- Holds a sensor magnet on the end of a steel motor shaft, so that a chip can read the shaft's angle.
- Magnet: disc 6 mm across and 2.5 mm thick, magnetised across its diameter.
- Shaft: end face at 0, with a central hole 5 mm across and 7 mm deep. The bearing there has a 12 mm bore.
- The magnet's outer face must stand 7.5 mm beyond the shaft's end.
- The steel must not draw off the magnet's field.
- Around it is a standing bore of 22 mm.
- 3,000 rpm, warm, almost no load.
- 300 a year, each fitted once and never removed.

Aluminium does not disturb the field, is light and turns quickly, so the holder is a small 6061-T6 turning, left bare.

The head is 10 mm across and 7.5 mm long, which puts the magnet's face where the chip needs it. The pocket is 6.1 mm across and 2.5 mm deep, so the magnet sits flush. Behind it, 5 mm of aluminium separates it from the steel shaft. The wall round the magnet is 1.95 mm thick and keeps it from flying off sideways if the glue should weaken. The pocket is round and open at its end, so the glue alone keeps the magnet from coming out endwise and from turning, which would falsify the angle.

A stem 4.94 mm across and 6 mm long enters the shaft's hole. The 0.06 mm of play is room for glue and keeps the magnet close to the axis. The hole is 1 mm deeper than the stem, so the head seats on the shaft's face and sets the height.

The model, in build123d:

```python
"""Magnet holder. Z runs along the shaft, whose end face, the brief's 0, is at -94 here; the stem points to +Z, and the magnet's face is at -101.5."""

import math
from build123d import *

def polar(radius, angle, centre=(0, 0)):
    return centre[0] + radius * math.cos(math.radians(angle)), centre[1] + radius * math.sin(math.radians(angle))


TRACK_UNDER = 0.1  # a shaft's track for a lip seal is this much smaller than the seal's bore; this holder has none
EDGE = 0.5
BAR_SEAL, MAIN_SEAL, FEED_SEAL = (75, 90, 8), (30, 47, 7), (17, 28, 7)
BAR_TRACK, MAIN_TRACK, FEED_TRACK = (seal[0] - TRACK_UNDER for seal in (BAR_SEAL, MAIN_SEAL, FEED_SEAL))
LIP_CONES = {BAR_TRACK: (2.2, 4), MAIN_TRACK: (1.3, 2.5), FEED_TRACK: (0.5, 1.2)}  # under 30 degrees, to spread a seal's lip: deep, long
FEED_BEARINGS = (-20, -94)
MAGNET_AT = -101.5
MAGNET = (6, 2.5)
HOLDER_D, HOLDER_STEM_D, HOLDER_STEM = 10, 5, 6  # keeps the magnet clear of the steel shaft
ON_BASE = (Align.CENTER, Align.CENTER, Align.MIN)


def lead_in_of(d):
    return LIP_CONES.get(d, (EDGE, EDGE))


def stepped(start, steps, inside=False):
    """The line (radius, station) along steps (diameter, up to station), its free edges chamfered; grooves stay sharp."""
    way, line = -1 if inside else 1, []
    for k, (d, end) in enumerate(steps):
        begin, (deep, long) = steps[k - 1][1] if k else start, lead_in_of(d)
        for station, other, along in ((begin, k - 1, 1), (end, k + 1, -1)):
            free = not 0 <= other < len(steps) or way * (d - steps[other][0]) > 4 * EDGE
            points = [(d / 2 - way * deep, station), (d / 2, station + along * long)] if free else [(d / 2, station)]
            line += points[::along]
    return line


def section(start, outside, inside=None):
    """Half the section of a turned piece. inside: (start, steps) of a bore, which may be blind."""
    end = outside[-1][1]
    core = [(0, start), (0, end)]
    if inside:
        core = stepped(*inside, inside=True)
        if core[-1][1] < end:
            floor = inside[1][-1]
            core = core[:-2] + [(floor[0] / 2, floor[1]), (0, floor[1]), (0, end)]
    with BuildSketch(Plane.XZ) as half:
        Polygon(*stepped(start, outside), *core[::-1], align=None)
    return half.sketch


def bore(centres, d, start, end, lead_in=False, on=Plane.XY, edge=EDGE):
    """Holes square to a plane, from one station to another, with a chamfer at the mouth if wanted."""
    way = on.z_dir * math.copysign(1, end - start)
    with Locations([Plane(on.from_local_coords((*centre, start)), x_dir=on.x_dir, z_dir=way) for centre in centres]):
        Cylinder(d / 2, abs(end - start), align=ON_BASE, mode=Mode.SUBTRACT)
        if lead_in:
            Cone(d / 2 + edge, d / 2, edge, align=ON_BASE, mode=Mode.SUBTRACT)


def key_plane(d, key, middle, turn=0):
    """The floor of a key seat in a shaft: X along the shaft, Z outward."""
    out = polar(1, turn)
    return Plane((*polar(d / 2 - key[3], turn), middle), x_dir=(0, 0, 1), z_dir=(*out, 0))


def key_seat(d, key, middle, turn=0):
    with BuildSketch(key_plane(d, key, middle, turn)) as slot:
        SlotOverall(key[2], key[0])
    extrude(slot.sketch, key[1], mode=Mode.SUBTRACT)


MAGNET_HOLDER = (MAGNET_AT, [(HOLDER_D, FEED_BEARINGS[1]), (HOLDER_STEM_D - 0.06, FEED_BEARINGS[1] + HOLDER_STEM)], None)


def turned(blank, *seats):
    with BuildPart() as part:
        revolve(section(*blank), Axis.Z)
        for seat in seats:
            key_seat(*seat)
    return part.part


AXIS = [(0, 0)]

with BuildPart() as holder:
    add(turned(MAGNET_HOLDER))
    bore(AXIS, MAGNET[0] + 0.1, MAGNET_AT, MAGNET_AT + MAGNET[1])

result = holder.part
```
